This piece opens and shuts a hand-turned Luer stopcock, and the user turns it directly. It drops into a PVDF body from above and must then stay in.

The body, with heights from its foot:

- Port holes, about 2 mm, opposed on one axis at 8.1 mm.
- Seat 7.2 mm across at that height, 1° included, widening upward, sealing from 5.6 to 10.6 mm. The stem must be 0.04 mm larger.
- Bore above the seal: the seat's cone plus 0.08 mm on diameter. Top rim at 14.6 mm, 8.9 mm outside, 7.8 mm inside.
- A 6.5 mm land from 2.1 to 2.4 mm, flat underneath, with a 7.3 mm recess below, open at the foot.

Syringe collars 14 mm across sit on the port axis under the handle. Keep the top below 25 mm and the sweep within 30 mm. The line of the passage must show from above.

Loads are 250 N mm and a 25 N pull. It meets toluene, acids, ethanol and 121 °C steam. Yearly need: 200,000.

I make handle and stem as one PVDF injection moulding: the resin bears the media and steam, matches the body's expansion, and leaves no joint to carry the torque.

The stem is 7.24 mm at the ports, on the seat's 1° cone. A solid stem would sink there, so dry cavities from both ends leave a 1.07 mm wall, with 0.8 mm round the 2 mm passage.

Six slots divide the foot into fingers, which bend in 0.3 mm to pass the land. The 7.1 mm barbs catch 0.3 mm a side, with flat tops 0.15 mm below the ledge so that they snap home. The slots end at 5 mm, below the seal.

An 8.9 mm hub rests on the rim and lifts the wings' underside to 16.4 mm, 1.3 mm above a collar. The wings span 25.2 mm; at a 10 mm lever, 250 N mm is 12.5 N on each. They are cored from below, which leaves 1.1 mm at their flanks and top. Raised arrowheads lie along the passage.

The part in build123d (millimetres):

```python
"""Plug."""

from math import radians, tan
from build123d import *

height = 20.6
draft_angle = 0.5
slope = tan(radians(draft_angle))
barrel_h = 14.6
port_z = 8.1
corner_r = 0.2
seal_h = 5  # the band that seals, centred on the ports
seat_d = 7.2  # at the ports
land_z = 2.4
ledge_z = 2.1
land_d = 6.5
passage_d = 2
squeeze = 0.04  # the seal: stem over seat, on the diameter; bodies and plugs are gauged and paired to within 0.01 of it
core_d = 5.1  # dry cavities above and below the passage
web = 0.8  # the wall round the passage, and between the two cavities
fingers = 6
slot_w = 1
slot_z = 5  # the fingers' root
slot_r = 0.4
groove_d = 6.3
barb_d = 7.1  # passes the seat without touching it
barb_land = 0.4
barb_play = 0.15  # under the ledge, so that the barbs always snap home
nose_d = 6.5
nose_z = 0.3
hub_d = 8.9  # at the wings' underside, drafted both ways
recess_d = 6.4
recess_z = 15.8
recess_r = 0.15
wing_z = 16.4
under_blend = 0.6
span = 25.2
wing_root = 7.3  # width, carried on to the axis
wing_tip = 2.6
wing_corner = 1
wing_blend = 1.5
wing_arc = 18
edge_r = 0.45
wing_wall = 1.1  # the wings are cored from below
pocket_x = 9.8
pocket_r = 0.3
arrow_from = 6.3
arrow_to = 10
arrow_w = 1.6
arrow_tip = 0.3
arrow_h = 0.25
seal_lo, seal_hi = port_z - seal_h / 2, port_z + seal_h / 2
wing_plane = Plane.XY.offset(wing_z)


def seat_r(z):
    """Radius of the conical seat at height z."""
    return seat_d / 2 + slope * (z - port_z)


def stem_r(z):
    """Radius of the stem's cone at height z."""
    return seat_r(z) + squeeze / 2


def nearest(sketch, *points):
    """The sketch's corner next to each point."""
    return [sketch.vertices().sort_by_distance(p)[0] for p in points]


def crown(lift=0):
    """All that lies under the handle's top, which is flat over the recess and curves down along the wings."""
    with BuildPart() as under:
        with BuildSketch(Plane.XZ):
            with Locations((0, height - wing_arc)):
                SlotCenterToCenter(recess_d, 2 * (wing_arc + lift))
        extrude(amount=hub_d, both=True)
    return under.part


def wing_outline(inset=0):
    """Both wings from above, with their flanks moved in by inset."""
    root, tip = wing_root / 2 - inset, wing_tip / 2 - inset
    return [(-span / 2, -tip), (0, -root), (span / 2, -tip), (span / 2, tip), (0, root), (-span / 2, tip)]


def wing_pockets():
    """The hollows under the wings."""
    with BuildPart() as room:
        with BuildSketch(wing_plane.offset(-under_blend)) as plan:
            Polygon(*wing_outline(wing_wall), align=None)
            Rectangle(pocket_x, hub_d, align=(Align.MIN, Align.CENTER), mode=Mode.INTERSECT)
            Circle(hub_d / 2, mode=Mode.SUBTRACT)
            fillet(plan.vertices(), pocket_r)
        extrude(amount=height - wing_z)
        draft(room.faces().sort_by(Axis.Z)[1:-1], wing_plane, draft_angle)
        add(crown(-wing_wall), mode=Mode.INTERSECT)
        fillet(room.faces().sort_by(Axis.Z)[-1].edges(), corner_r)
        mirror(about=Plane.YZ)
    return room.part


def wing_roots(plan):
    """The blend from the wings' underside down into the hub."""
    r, low_z = hub_d / 2, wing_z - 2 * under_blend
    with BuildPart() as blend:
        with BuildSketch(Plane.XZ) as section:
            Polygon((r - 1, low_z), (r - slope * (wing_z - low_z), low_z), (r, wing_z), (r + 1, wing_z), (r + 1, wing_z + 1), (r - 1, wing_z + 1), align=None)
            fillet(nearest(section, (r, wing_z)), under_blend)
        revolve(axis=Axis.Z)
        extrude(plan, amount=-under_blend, mode=Mode.INTERSECT)
    return blend.part


def arrows():
    """Raised arrowheads that show which way the passage lies."""
    with BuildPart() as marks:
        with BuildSketch(wing_plane):
            with PolarLocations(0, 2):
                Polygon((arrow_from, -arrow_w / 2), (arrow_to, -arrow_tip / 2), (arrow_to, arrow_tip / 2), (arrow_from, arrow_w / 2), align=None)
        extrude(amount=height - wing_z)
        add(crown(arrow_h), mode=Mode.INTERSECT)
    return marks.part


def stem_cavity(section):
    """A dry cavity that reaches round the passage's tube to the web, so that the wall behind the seal is even."""
    with BuildPart() as room:
        revolve(section.faces(), axis=Axis.Z)
        with Locations((0, 0, port_z)):
            Cylinder(passage_d / 2 + web, hub_d, rotation=(0, 90, 0), mode=Mode.SUBTRACT)
        fillet([e for e in room.edges() if seal_lo < e.bounding_box().min.Z and e.bounding_box().max.Z < seal_hi], pocket_r)
    return room.part


def top_cavity():
    """The recess in the hub and the cavity under it."""
    floor_z = port_z + web / 2
    with BuildSketch(Plane.XZ) as section:
        Polygon((0, floor_z), (core_d / 2, floor_z), (core_d / 2 + slope * (recess_z - floor_z), recess_z),
                (recess_d / 2 - slope * (height - recess_z), recess_z), (recess_d / 2, height), (0, height), align=None)
        fillet(nearest(section, (core_d / 2, recess_z), (recess_d / 2, recess_z)), corner_r)
    return stem_cavity(section.sketch)


def foot_cavity():
    """The cavity under the passage, into which the fingers bend."""
    roof_z = port_z - web / 2
    with BuildSketch(Plane.XZ) as section:
        Polygon((0, nose_z), (core_d / 2 + slope * (roof_z - nose_z), nose_z), (core_d / 2, roof_z), (0, roof_z), align=None)
    return stem_cavity(section.sketch)


def finger_slots():
    """The slots that part the stem's foot into fingers."""
    with BuildPart() as room:
        with BuildSketch(Plane.XZ) as section:
            Trapezoid(slot_w + 2 * slope * slot_z, slot_z, 90 - draft_angle, align=(Align.CENTER, Align.MIN))
            fillet(section.vertices().group_by(Axis.Y)[-1], slot_r)
        slot = extrude(amount=hub_d, mode=Mode.PRIVATE)
        with PolarLocations(0, fingers):
            add(slot)
    return room.part


def passage(reach=hub_d / 2):
    """The plug's passage, along the wings, with its draft."""
    with BuildPart() as room:
        with Locations((0, 0, port_z)):
            Cone(passage_d / 2 + slope * reach, passage_d / 2 - slope * reach, 2 * reach, rotation=(0, 90, 0))
    return room.part


def stem():
    """Nose, barb, groove, the fingers' taper, the sealing cone and the collar that bears on the barrel's rim."""
    r, barb_z = hub_d / 2, ledge_z - barb_play
    with BuildPart() as solid:
        with BuildSketch(Plane.XZ) as section:
            Polygon((0, nose_z), (nose_d / 2, nose_z), (barb_d / 2, barb_z - barb_land), (barb_d / 2, barb_z), (groove_d / 2, barb_z),
                    (groove_d / 2, land_z), (barb_d / 2, slot_z), (stem_r(seal_lo), seal_lo), (stem_r(barrel_h), barrel_h),
                    (r - slope * (wing_z - barrel_h), barrel_h), (r, wing_z), (0, wing_z), align=None)
            fillet(nearest(section, (seat_d / 2, barrel_h), (r, barrel_h)), corner_r)
            fillet(nearest(section, (groove_d / 2, barb_z)), (land_d - groove_d) / 2)
        revolve(axis=Axis.Z)
    return solid.part


r = hub_d / 2
with BuildPart() as plug:
    # hub and wings
    with BuildSketch(wing_plane) as plan:
        Polygon(*wing_outline(), align=None)
        Circle(r)
        fillet([v for v in plan.vertices() if abs(v.X) < r], wing_blend)
        fillet([v for v in plan.vertices() if abs(v.X) > pocket_x], wing_corner)
    extrude(amount=height - wing_z + 1)
    draft(plug.faces().sort_by(Axis.Z)[1:-1], wing_plane, draft_angle)
    add(crown(), mode=Mode.INTERSECT)
    fillet(plug.edges().sort_by_distance((span / 2, 0, height))[0], edge_r)  # runs on all round the top
    add([arrows(), stem(), wing_roots(plan.sketch)])
    add([wing_pockets(), top_cavity(), foot_cavity(), finger_slots(), passage()], mode=Mode.SUBTRACT)
    fillet(plug.edges().sort_by_distance((0, recess_d / 2, height))[0], recess_r)

result = plug.part
```
